A skateboard truck steers on a round aluminium pin, and this piece lines the socket in which the pin turns, so that metal never runs on metal. From the socket's mouth, the hole is 15 mm across and straight for 8.5 mm, then ends in a 118 degree drill point. The pin is 12 mm across with a 4 mm radius at its end, stands 9.5 mm deep and swings 20.5 degrees each way; the arm that carries it begins about 3 mm above the mouth. The pin presses with 790 N along its axis and 750 N across. Dust and grease are present, the liner must stay put without tools, and 40,000 are used a year.

The pin's end bears on 113 mm², so 790 N makes 7 MPa, and 750 N across 12 x 9.5 mm makes about the same. TPU of 95 Shore A takes that, gives a little as the truck rocks, and can be injection moulded in one shot.

Outside, the cup copies the drilled hole, point included, so the thrust is backed by metal all over. It is 15.1 across, 0.1 over the socket, and holds by that grip. The bore is 12.3; once the cup is pushed in, about 0.2 of play is left for the pin and its grease. The floor has the pin's own 4 mm radius. A lip 17 across and 1.2 high rests on the mouth and stays under the arm.

CAD program (CadQuery, mm):

```python
"""Pivot cup. Origin in the socket's mouth, closed end down."""

from math import radians, tan
import cadquery as cq

SOCKET_D, SOCKET_DEPTH, DRILL_POINT = 15, 8.5, 118
PIN_D = 12
PIN_R = 4
PIN_DEPTH = 9.5
LINER_LIP, LINER_LIP_D = 1.2, 17
LINER_GRIP, PIN_PLAY = 0.1, 0.3  # over the socket and over the pin: 0.2 of play is left when it is pushed in


def socket(d):
    """The shape of the drilled pivot socket, below its mouth."""
    point = SOCKET_D / 2 / tan(radians(DRILL_POINT / 2))
    return (
        cq.Workplane("XZ")
        .polyline([(0, 0), (d / 2, 0), (d / 2, -SOCKET_DEPTH), (0, -SOCKET_DEPTH - point)])
        .close()
        .revolve(360, (0, 0, 0), (0, 1, 0))
    )


def cup_form(bore, depth, radius, offset=0):
    """The room inside a cup whose floor is on z = 0, grown by the offset at its wall and floor."""
    return (
        cq.Workplane("XY", origin=(0, 0, -offset))
        .circle(bore / 2 + offset)
        .extrude(depth + offset)
        .faces("<Z")
        .edges()
        .fillet(radius + offset)
    )


liner = (
    cq.Workplane("XY")
    .circle(LINER_LIP_D / 2)
    .extrude(LINER_LIP)
    .union(socket(SOCKET_D + LINER_GRIP))
    .cut(cup_form(PIN_D + PIN_PLAY, PIN_DEPTH + LINER_LIP, PIN_R).translate((0, 0, -PIN_DEPTH)))
)

result = liner
```
